Two neighbouring arm tips of a racing quadcopter, with motor axes 138 mm apart, are to be tied together from below so that a 50 N sideways knock on one motor is shared equally by both arms. From the midpoint between the axes, with x pointing outward from the craft, the M3 motor screws available for this lie at x = 8.0, y = ±69.3 mm and x = -0.3, y = ±77.0 mm; the motors are 28 mm across and should not be the first thing to strike the ground at a corner. The craft must fit a case that leaves 32 mm outward of the axes and 100 mm to each side of the midpoint, our shop cannot extract conductive dust, and we need 600 a year.

Sharing the knock means carrying 25 N as a strut from one arm tip to the other. A flat bar of 2 mm phenolic laminate, 6.5 mm wide, does this, and it is routed in one piece with its ends.

Each end uses two motor screws, about 11 mm apart, which hold it against turning. With fixed ends the bar buckles at about 4π² × 9,000 × (6.5 × 2³/12) / 138² = 81 N, three times its load. On a single screw an end could turn in the plane.

The bar runs 9 mm outward of the motor axes, close to the outer screws. Beyond the screws each end continues diagonally as a skid. Its tip lies about 24 mm from the motor's axis, 10 mm beyond the 14 mm radius of the motor, so it meets the ground first at a corner. Overall the brace is about 177 mm long.

The part in CadQuery (millimetres):

```python
"""Brace. Its origin lies in the middle of the bar."""

from math import atan2, cos, degrees, hypot, radians, sin
import cadquery as cq

M3_CLEAR = 3.2
MOTOR_X, MOTOR_Y = 78, 69
POST_X, POST_Y = 27, 13.5
BRACE_T = 2
ARM_L = hypot(MOTOR_X - POST_X, MOTOR_Y - POST_Y)
ARM_ANGLE = degrees(atan2(MOTOR_Y - POST_Y, MOTOR_X - POST_X))
MOTOR_PCD = 16
MOTOR_SCREWS = (-45, 45, 135)  # degrees from the arm; the first two also hold the brace
BRACE_X, BRACE_W = 87, 6.5
BRACE_END = [(79, -3, 1.5), (79.5, 2, 2), (76, 4.5, 2), (77, 11.5, 3), (85, 11, 6), (90, 7, 10), (97.5, 5, 1.5), (100, -3.5, 1), (90, -4, 6)]  # pad and skid, in u and v


def polar(r, angle):
    return r * cos(radians(angle)), r * sin(radians(angle))


def to_frame(u, v):
    """A point of the front left arm in the frame's x and y."""
    c, s = polar(1, ARM_ANGLE)
    return POST_X + u * c - v * s, POST_Y + u * s + v * c


def both_sides(half):
    """The points of a left half, then their mirror images in reverse order."""
    return [*half, *[(x, -y, *rest) for x, y, *rest in reversed(half) if y]]


def outline(corners):
    """A face through corners (x, y, radius)."""
    points = [c[:2] for c in corners]
    sketch = cq.Sketch().polygon([*points, points[0]])
    for x, y, r in corners:
        sketch = sketch.vertices(cq.NearestToPointSelector((x, y, 0))).fillet(r).reset()
    return sketch


MOTOR_HOLES = [(ARM_L + u, v) for u, v in (polar(MOTOR_PCD / 2, a) for a in MOTOR_SCREWS)]

end = [(*to_frame(u, v), r) for u, v, r in BRACE_END]
half = [(BRACE_X - BRACE_W / 2, MOTOR_Y - 8, 10), *end, (BRACE_X + BRACE_W / 2, MOTOR_Y + 3, 6)]
brace = (
    cq.Workplane("XY")
    .placeSketch(outline(both_sides([(x - BRACE_X, y, r) for x, y, r in half])))
    .extrude(BRACE_T)
    .faces(">Z")
    .workplane(origin=(0, 0, 0))
    .pushPoints(both_sides([(x - BRACE_X, y) for x, y in (to_frame(*h) for h in MOTOR_HOLES[:2])]))
    .hole(M3_CLEAR)
)

result = brace
```
